A hanging robot arm carries its own welding wire. This bracket holds the spool's spindle, its guard and the start of the wire conduit on a cast pad. Positions are from the pad's centre: to the side, then downward.

- Pad: four M10 threads on 84 x 48 mm.
- Spindle: at 186 and 130; three M8 threads on a 66 circle, screwed from behind.
- Guard: three M4 screws on 102, round the spindle.
- Conduit coupling: at 314 and 288, 60 mm out from the pad's face, pointing down; M12 stud, 12 long.
- Hose clamp with M8 stud: at 122, and 70 above the centre.
- A full spool with its spindle weighs 17 kg, centred 64 mm out from the bracket's face.
- 100 needed a year.

Everything but the coupling lies in one plane, so the bracket is a flat S235 plate, 6 mm thick, with a single bend. Laser cutting makes the free outline at no extra cost: a foot on the pad, an arm to the spindle, and a tongue on to the conduit.

At the tongue's end a 90 mm flange, bent at an 8 mm radius, turns the coupling downward into line with the wire as it leaves a full coil.

The narrowest neck between pad and spindle is 84 mm. The spool's weight acts 67 mm from the plate's middle and twists this neck: 167 N × 67 mm = 11 N m, on 84 × 6²/3 = 1008 mm³, is 11 MPa of shear. It also bends the neck in the plate's own plane: 167 N × 144 mm, from the nearest pad screws, = 24 N m, on 6 × 84²/6 = 7056 mm³, is 3 MPa. Together that is √(3² + 3 × 11²) = 19 MPa at rest, where S235 yields at 235 MPa. That leaves room for the arm's jerks.

Guard, hose clamp and coupling screw into threads in the plate; a 6 mm thin nut locks the coupling's stud behind the flange. The spindle's and pad's screws pass through clear holes.

CAD program (OpenSCAD, mm):

```openscad
// Spool bracket. The pad's centre is at (82, -202, 298); -x is to the side, +z downward and -y out from the pad.

$fn = 96;
eps = 0.1;

CLEAR_8 = 9;
CLEAR_10 = 11;
SPOOL_PAD_Y = -202;
SPOOL_PAD_AT = [82, 298];
SPOOL_PAD_SCREWS = grid(both(42, SPOOL_PAD_AT[0]), both(24, SPOOL_PAD_AT[1]));
SPOOL_AT = [-104, 428];
SPOOL_BRACKET_T = 6;
BEND_R = 8;
SPINDLE_SCREWS = ring(66, 3, 90, SPOOL_AT);
SPOOL_GUARD_SCREWS = ring(102, 3, 30, SPOOL_AT);
CONDUIT_AT = [-232, -262, 586];
HOSE_CLAMP_D = 8;
TURRET_CLAMP_AT = [-40, 228];

x = CONDUIT_AT[0];
z = CONDUIT_AT[2];
back = SPOOL_PAD_Y;
face = SPOOL_PAD_Y - SPOOL_BRACKET_T;

// Places on a bolt circle.
function ring(circle, count, start = 0, at = [0, 0]) =
    [for (k = [0 : count - 1])
        let (t = start + 360 * k / count)
        at + circle / 2 * [cos(t), sin(t)]];

function grid(us, vs) = [for (u = us, v = vs) [u, v]];

function both(size, middle = 0) = [middle - size, middle + size];

function unit(v) = v / norm(v);

// The arc of radius r that rounds corner p between its neighbours a and b.
function corner_arc(a, p, b, r) =
    let (
        u = unit(a - p),
        v = unit(b - p),
        half = acos(u * v) / 2,
        centre = p + unit(u + v) * r / sin(half),
        from = p + u * r / tan(half) - centre,
        start = atan2(from[1], from[0]),
        side = u[0] * v[1] - u[1] * v[0] > 0 ? -1 : 1,
        sweep = side * (180 - 2 * half),
        steps = ceil($fn * abs(sweep) / 360)
    )
    [for (i = [0 : steps])
        let (t = start + sweep * i / steps)
        centre + r * [cos(t), sin(t)]];

// A flat outline through corners [u, v] or [u, v, radius].
module figure(points) {
    n = len(points);
    flat = [for (p = points) [p[0], p[1]]];
    polygon([
        for (i = [0 : n - 1])
            each len(points[i]) > 2
                ? corner_arc(flat[(i + n - 1) % n], flat[i], flat[(i + 1) % n], points[i][2])
                : [flat[i]]
    ]);
}

// Holes through the plate, at [x, z].
module plate_bore(d, spots) {
    for (at = spots)
        translate([at[0], back + eps, at[1]])
            rotate([90, 0, 0])
                cylinder(d = d, h = SPOOL_BRACKET_T + 2 * eps);
}

module plate() {
    translate([0, back, 0])
        rotate([90, 0, 0])
            linear_extrude(SPOOL_BRACKET_T)
                figure([
                    [140, 258, 8], [140, 342, 8], [-10, 342, 30], [-50, 480, 40],
                    [x + 50, z - 60, 20], [x + 50, z - 30], [x - 40, z - 30], [x - 40, z - 100, 30],
                    [-165, 390, 40], [-70, 258, 30], [-70, 210, 10], [-10, 210, 10], [-10, 258, 10]
                ]);
}

// The bent end of the sheet, running into the plate.
module conduit_flange() {
    tip = CONDUIT_AT[1] - 30;
    translate([x - 40, 0, 0])
        rotate([90, 0, 90])
            linear_extrude(90)
                figure([
                    [back, z - 30 - eps],
                    [back, z, BEND_R + SPOOL_BRACKET_T],
                    [tip, z],
                    [tip, z - SPOOL_BRACKET_T],
                    [face, z - SPOOL_BRACKET_T, BEND_R],
                    [face, z - 30 - eps]
                ]);
}

difference() {
    union() {
        plate();
        conduit_flange();
    }
    plate_bore(CLEAR_10, SPOOL_PAD_SCREWS);
    plate_bore(CLEAR_8, SPINDLE_SCREWS);
    plate_bore(4, SPOOL_GUARD_SCREWS);
    plate_bore(HOSE_CLAMP_D, [TURRET_CLAMP_AT]);
    translate([x, CONDUIT_AT[1], z - SPOOL_BRACKET_T - eps])
        cylinder(d = 12, h = SPOOL_BRACKET_T + 2 * eps);
}
```
